- Holds two batteries down, and against sliding sideways, in the rear box of a slope mower.
- Datum: the box floor, midway between the batteries.
- The batteries stand end to end across the machine, 302.8 mm long together with their gap. Their tops are 96.9 mm above the floor. A tray already holds them front and rear.
- A foam pad, 25 mm wide, 280 mm long and 10 mm thick, goes between; it should be squeezed by about a third.
- Terminals, 10 mm across, stand 32 mm ahead of the batteries' centre line.
- Fixing points: M6 nuts in the floor, 174 mm to each side.
- The batteries weigh 7.2 kg. Allow for 3 g upward, 212 N, and for side slopes of 30 degrees.
- Damp air, some acid risk.
- One per machine, 600 a year.

A single folded bridge does both jobs: its top holds the batteries down and its legs stop them sliding. It is laser cut from 3.04 mm S235, folded four times and zinc plated.

Inside, it is 304.4 mm wide, which leaves 0.8 mm at each end of the pair. It is 103.7 mm high, so the 10 mm foam has 6.8 mm of room and is squeezed by a third. That takes up differences in battery height and stops rattling.

The strap is 30 mm wide. That covers the pad and keeps its edge 12 mm from the live terminals. In a 3 g jolt, 212 N spread over the pad's 280 mm bends the 304 mm top with 8.7 N m. The section modulus is 46 mm³, which gives 189 MPa even if the corners gave no help; S235 holds that.

The feet turn outward and have 7.5 mm holes for the M6 bolts, so the bolts reach the floor nuts in spite of bending tolerances.

The model, in FreeCAD:

```python
"""Battery strap."""

import FreeCAD as App
import Part
from FreeCAD import Vector
from math import sin, tan

SIDES = (-1, 1)
T_BOX = 1.9
T_SIDE = 3.04
R_SHEET = 3
BATTERY = (98, 151, 95)
BATTERY_PLAY = 0.8
STRAP_BOLT_Y = 174
PAD_ROOM = 6.8
STRAP_H = T_BOX + BATTERY[2] + PAD_ROOM


def outline(*corners):
    """A face from its corners, (x, y) or (x, y, radius)."""
    turns, edges = [], []
    for before, corner, after in zip(corners[-1:] + corners[:-1], corners, corners[1:] + corners[:1]):
        p, r = Vector(*corner[:2]), corner[2] if len(corner) > 2 else 0
        if not r:
            turns.append([p])
            continue
        u, v = (Vector(*before[:2]) - p).normalize(), (Vector(*after[:2]) - p).normalize()
        half = u.getAngle(v) / 2
        turns.append([p + u * (r / tan(half)), p + (u + v).normalize() * (r / sin(half) - r), p + v * (r / tan(half))])
    for turn, following in zip(turns, turns[1:] + turns[:1]):
        if len(turn) == 3:
            edges.append(Part.Arc(*turn).toShape())
        if (turn[-1] - following[0]).Length > 1e-6:
            edges.append(Part.LineSegment(turn[-1], following[0]).toShape())
    return Part.Face(Part.Wire(edges))


def folded(points, t, r):
    """The section of a folded sheet. The points lie on one face, the metal to their left; a third number is that bend's own inner radius."""
    line = [Vector(*p[:2]) for p in points]
    ways = [(b - a).normalize() for a, b in zip(line, line[1:])]
    near, far = [], []
    for p, given, u, v in zip(line, points, ways[:1] + ways, ways + ways[-1:]):
        q = p + Vector(-u.y - v.y, u.x + v.x, 0) * (t / (1 + u.dot(v)))
        inner, turn = given[2] if len(given) > 2 else r, u.cross(v).z
        radii = (0, 0) if abs(turn) < 1e-9 else (inner + t, inner) if turn > 0 else (inner, inner + t)
        near.append((p.x, p.y, radii[0]))
        far.append((q.x, q.y, radii[1]))
    return outline(*near, *far[::-1])


half, high, end = BATTERY[1] + 1.5 * BATTERY_PLAY, STRAP_H, STRAP_BOLT_Y + 11
section = folded([(-end, 0), (-half, 0), (-half, high), (half, high), (half, 0), (end, 0)], T_SIDE, R_SHEET)
# the section's x runs along y, its y along z
section.Placement = App.Placement(Vector(-15, 0, 0), App.Rotation(Vector(1, 1, 1), 120))
strap = section.extrude(Vector(30, 0, 0))
for s in SIDES:
    strap = strap.cut(Part.makeCylinder(7.5 / 2, 3 * T_SIDE, Vector(0, s * STRAP_BOLT_Y, -1.5 * T_SIDE)))

result = strap
Part.show(result)
```
